The tank of our grease pump is wide above and narrow where it meets the pump. Design the piece that joins the two diameters. Heights count from the top edge of the neck, radii from the tank's axis.

- **Neck, below:** 225 outside, wall 1.5, top edge at height 0.
- **Shell, above:** 311 outside, wall 1.5, lower edge at height 78.
- **Scraper:** turns inside, its edge running straight from radius 107 at height 0 to radius 150 at height 78. Nothing may stand out from the wall toward it.
- **Filling socket:** at the back, at height 17 and square to the wall, with a spigot 15.7 across.

It carries the filled tank, with 27 kg of grease, and a person who leans on the opening with 200 N. Joints must hold grease, and the outside stands in dusty, unheated halls. Quantity: 300 a year.

A scraper passes a few millimetres from this wall, so it should be round and free of seams. Spinning gives that from one round blank of DC01, a soft steel that follows the mandrel. A rolled cone would need a lengthwise weld, dressed flush on the inside.

- **Wall:** straight, leaning about 28° from upright, so the gap to the scraper's straight edge only narrows from 4.6 above the bend to 3.7 at the top. It is least at the inner rim of the lower edge, at radius 111 and height 1.5: 2.8, which still clears.
- **Lower edge:** the blank's bottom is parted off at the neck's bore. What remains curves in with a radius of 3 inside and stands on the neck's rim, where it is welded.
- **Thickness 1.5:** the same as neck and shell, so the welds to both join equal sheets. Load doesn't decide it: even 1 kN, spread over the neck's ring of about 1,050 mm², would make only 1 MPa.
- **Filling hole:** 16, drilled square to the wall for the socket's spigot.

It is painted with the finished tank.

The model, in FreeCAD:

```python
"""Tank cone. Spun, its bottom parted off at the neck's bore. The round of the bottom stands on the neck"""

import FreeCAD as App
import Part
from FreeCAD import Vector
from math import atan, atan2, cos, radians, sin, tan

Z = Vector(0, 0, 1)
TANK_R, NECK_R, TANK_T = 155.5, 112.5, 1.5
CONE_BOTTOM = 269
CONE_TOP = 347
CONE_FOOT_R, CONE_BEND_R = NECK_R + TANK_T, 2 * TANK_T
CONE_LEAN = atan((TANK_R - CONE_FOOT_R) / (CONE_TOP - CONE_BOTTOM))
FILL_ANGLE, FILL_Z, FILL_HOLE = 90, 286, 16


def polar(r, angle, z=0):
    return Vector(r * cos(radians(angle)), r * sin(radians(angle)), z)


def section(bore, foot, top, t, radius):
    """Half section of a sheet t thick, flat from bore to foot, then bent up to top with that inner radius."""
    bend = atan2(top.z - foot.z, top.x - foot.x)
    outer = radius + t
    centre = foot + Vector(-outer * tan(bend / 2), 0, outer)

    def on_bend(r, angle):
        return centre + Vector(r * sin(angle), 0, -r * cos(angle))

    def arc(r):
        return Part.Arc(on_bend(r, 0), on_bend(r, bend / 2), on_bend(r, bend)).toShape()

    def line(a, b):
        return Part.LineSegment(a, b).toShape()

    top_inside = top + Vector(-t * sin(bend), 0, t * cos(bend))
    bore_inside = bore + Vector(0, 0, t)
    return Part.Face(Part.Wire([
        line(bore, on_bend(outer, 0)),
        arc(outer),
        line(on_bend(outer, bend), top),
        line(top, top_inside),
        line(top_inside, on_bend(radius, bend)),
        arc(radius),
        line(on_bend(radius, 0), bore_inside),
        line(bore_inside, bore),
    ]))


FILL_WAY = polar(cos(CONE_LEAN), FILL_ANGLE, -sin(CONE_LEAN))
FILL_PORT = polar(CONE_FOOT_R + (FILL_Z - CONE_BOTTOM) * tan(CONE_LEAN), FILL_ANGLE, FILL_Z - CONE_BOTTOM)

cone = section(
    Vector(NECK_R - TANK_T, 0, 0),
    Vector(CONE_FOOT_R, 0, 0),
    Vector(TANK_R, 0, CONE_TOP - CONE_BOTTOM - TANK_T * sin(CONE_LEAN)),
    TANK_T,
    CONE_BEND_R,
).revolve(Vector(0, 0, 0), Z, 360)
cone = cone.cut(Part.makeCylinder(FILL_HOLE / 2, 3 * TANK_T, FILL_PORT - FILL_WAY * (2 * TANK_T), FILL_WAY))

result = cone
Part.show(result)
```
